The last gear stage of a robot's wrist needs its small gear. It sits on a planetary gearbox and drives a hardened gear of module 1 with 64 teeth, 41 mm away.

Datum is the collar on the gearbox shaft; distances run outward. The shaft is 8 mm across and 13 mm long, with a 2 mm key and an M3 thread in its end. A 6902 bearing, 15 × 28 × 7 mm, must carry the gear between 0.5 and 7.5 mm. The bearing's 28 mm housing bore continues outward, and the gear has to go in through it. The large gear's teeth lie between 9 and 18 mm, but only those beyond 13.5 mm carry the full load; the rest are a sprung half that takes up play: its springs turn it against the loaded half with 2.9 N m. A cover closes the room at 18.2 mm.

The large gear delivers up to 20 N m, in both senses, in grease. We make 400 robots a year.

Centres of 41 mm with 64 teeth of module 1 give 18 teeth here. At the peak the gear carries 20 × 18 / 64 = 5.6 N m, or 625 N at the teeth. In one sense the loaded half also works against the springs, which adds 2.9 / 0.032 = 91 N and makes 716 N.

The teeth run from 7.5 to 17.5 mm, 0.7 mm short of the cover, so 4 mm of them meet the loaded half. That gives 716 / (4 × 1 × 0.31) ≈ 580 MPa at the root, which calls for case-hardened 16MnCr5. The gear is turned and hobbed, and its bore and journal are ground after hardening.

The hub is a 15 mm journal pressed into the bearing, and the teeth's ends form its shoulder. The 20 mm tip circle passes the 28 mm bore.

Inside is an 8 mm keyed bore. A 10.6 mm recess, 4 mm deep, takes a washer and the M3 screw's head within the gear's length, so the screw can draw it to the collar. Over the keyway 2.5 mm of steel remains.

The model, in build123d:

```python
"""Twist pinion. The gearbox shaft's collar is at z = 56, and z runs outward."""

import math
from typing import NamedTuple
from build123d import *

Z = Vector(0, 0, 1)
PRESS = 0.02


def up(z):
    return Pos(0, 0, z)


def polar(r, angle):
    return r * math.cos(math.radians(angle)), r * math.sin(math.radians(angle))


def flipped(spots):
    """The same spots, seen from the other side."""
    return [(x, -y) for x, y in spots]


def keyway_top(shaft, key):
    """From the axis to the roof of a DIN 6885 keyway."""
    return shaft / 2 + {2: 1, 3: 1.4, 5: 2.3, 6: 2.8}[key]


def steps(start, *lands):
    """A stepped line from z = start: each land is (diameter, the z at which it ends)."""
    starts = [start, *(z for _, z in lands)]
    return [p for (d, z1), z0 in zip(lands, starts) for p in ((d, z0), (d, z1))]


class Turned(NamedTuple):
    """Outside and bore as (diameter, z) with z rising; square outer corners are chamfered by edge."""
    outside: list
    bore: list = []
    edge: float = 0.3

    def contour(self):
        bore = self.bore or [(0, self.outside[0][1]), (0, self.outside[-1][1])]
        corners, line = [Vector(d / 2, z) for d, z in self.outside + bore[::-1]], []
        for a, b, c in zip(corners[-1:] + corners[:-1], corners, corners[1:] + corners[:1]):
            u, v = (b - a).normalized(), (c - b).normalized()
            square = self.edge and b.X > 0 and u.cross(v).Z > 0.99 and min((b - a).length, (c - b).length) > 2 * self.edge
            line += [b - u * self.edge, b + v * self.edge] if square else [b]
        return [(round(2 * p.X, 3), round(p.Y, 3)) for p in line]


def turn(profile, mode=Mode.ADD):
    """Revolves a turned profile in the part that is being built."""
    with BuildSketch(Plane.XZ) as section:
        Polygon(*[(d / 2, z) for d, z in profile.contour()], align=None)
    revolve(section.sketch, Axis.Z, mode=mode)


class Gear(NamedTuple):
    """Involute spur teeth of 20 degrees from z0 to z1, the first on +x."""
    module: float
    teeth: int
    z0: float
    z1: float
    backlash: float = 0.05

    @property
    def tip(self):
        return self.module * (self.teeth + 2)


def cut_teeth(gear):
    pitch = gear.module * gear.teeth / 2
    base, root, rim = pitch * math.cos(math.radians(20)), pitch - 1.25 * gear.module, pitch + 1.2 * gear.module

    def unwound(r):
        angle = math.acos(min(base / r, 1))
        return math.tan(angle) - angle

    def flank(r):
        return polar(r, math.degrees((math.pi * gear.module / 2 + gear.backlash) / (2 * pitch) + unwound(r) - unwound(pitch)))

    foot = max(base, root)
    side = [flank(foot + (rim - foot) * k / 4) for k in range(5)]
    with BuildSketch(Plane.XY.offset(gear.z0)) as gap:
        with BuildLine():
            for points in ([flank(root), *side], flipped([flank(root), *side])):
                Spline(*points[1:])
                if foot > root:
                    Line(*points[:2])
            for end in (flank(root), side[-1]):
                Line(end, *flipped([end]))
        make_face()
    extrude([gap.face().moved(up(gear.z0) * Rot(0, 0, 360 * (k + 0.5) / gear.teeth)) for k in range(gear.teeth)], gear.z1 - gear.z0, dir=Z, mode=Mode.SUBTRACT)


def block(x0, x1, y0, y1, z0, z1):
    return Solid.make_box(x1 - x0, y1 - y0, z1 - z0, Plane((x0, y0, z0)))


PINION_TEETH = Gear(1, 18, 63.5, 73.5)
PLANETARY_D = 28
SHAFT_D = 8
PINION_KEY = 2
PINION_END_Z = 69.5
PINION_BEARING = (15, PLANETARY_D, 7)
PINION_Z0, PINION_HUB = PINION_TEETH.z0 - PINION_BEARING[2] - 0.5, PINION_BEARING[0] + PRESS / 2
TWIST_PINION = Turned(steps(PINION_Z0, (PINION_HUB, PINION_TEETH.z0), (PINION_TEETH.tip, PINION_TEETH.z1)), steps(PINION_Z0, (SHAFT_D, PINION_END_Z), (10.6, PINION_TEETH.z1)))


def cut_keyway(shaft, key, z1):
    add(block(0, keyway_top(shaft, key), -key / 2, key / 2, 0, z1), mode=Mode.SUBTRACT)


blank = TWIST_PINION
teeth = PINION_TEETH
shaft = SHAFT_D
key = PINION_KEY

with BuildPart() as gear:
    turn(blank)
    cut_keyway(shaft, key, teeth.z1)
    cut_teeth(teeth)

result = gear.part
```
